Twelve fixed vanes stand in a ring round a vertical turbine shaft and turn the incoming water before it drops to the runner; we need 1,200 a year. Each is welded between two level steel rings 57 mm apart, within radii of 145 and 300 mm, but inside radius 200 mm the upper ring gives way to a removable part, flush with its underside, that must lift out freely. At 0.28 m³/s the water arrives about 65° off the radius and should leave about 19° off it, and a pressure test pulls the rings apart with about 6 kN per vane.

The water has to turn through some 46° in a short radial distance, so I use a curved vane with a 160 mm chord and 28 mm of camber. With the chord set 24° off the radius, the nose lies 63° off, close to the incoming flow. The tail lies 11° off, which allows for the water turning less than the metal.

The section is 13 mm thick in the middle, with a round 10 mm nose and a 3 mm tail. Bent plate couldn't give that taper. At 1,200 a year a wax die pays, so I choose investment-cast steel, which also welds to the rings. The section is constant over the 57 mm height, so the wax draws out along the span.

Only the first 100 mm of the top edge is welded. The rest is 1.5 mm lower and clears the removable part. The welded length, about 12 mm thick, sees only some 5 MPa in the pressure test.

CAD program (build123d, mm):

```python
"""Guide vane. X runs along the chord from the nose, and Z = 0 is the top of the lower ring.
In place, the origin lies 282 mm from the shaft's axis, and X points inward, turned 24 degrees anticlockwise from the radius, seen from above; the water circles the shaft clockwise."""

from build123d import *

VANE_HEIGHT = 57
VANE_CHORD = 160
VANE_CAMBER = 28
VANE_SECTION = (13, 10, 3)  # thickness at the middle, nose and tail
VANE_LAND, VANE_STEP = 100, 1.5  # the length of its top that is welded; the rest is lower, and clears the removable part


def foil(plane, chord, camber, thickness, nose, tail):
    """A cambered water section along X with a round nose at -X."""
    with BuildSketch(plane) as sketch:
        with BuildLine():
            back = ThreePointArc((-chord / 2, nose / 2), (0, camber + thickness / 2), (chord / 2, tail / 2))
            face = ThreePointArc((-chord / 2, -nose / 2), (0, camber - thickness / 2), (chord / 2, -tail / 2))
            ThreePointArc(back @ 0, (-chord / 2 - 0.45 * nose, 0), face @ 0)
            Line(back @ 1, face @ 1)
        make_face()
    return sketch.sketch


with BuildPart() as vane:
    extrude(foil(Plane((VANE_CHORD / 2, 0, 0)), VANE_CHORD, VANE_CAMBER, *VANE_SECTION), VANE_HEIGHT, dir=(0, 0, 1))
    with Locations((VANE_LAND, 0, VANE_HEIGHT)):
        Box(VANE_CHORD, VANE_CHORD, VANE_STEP, align=(Align.MIN, Align.CENTER, Align.MAX), mode=Mode.SUBTRACT)

result = vane.part
```
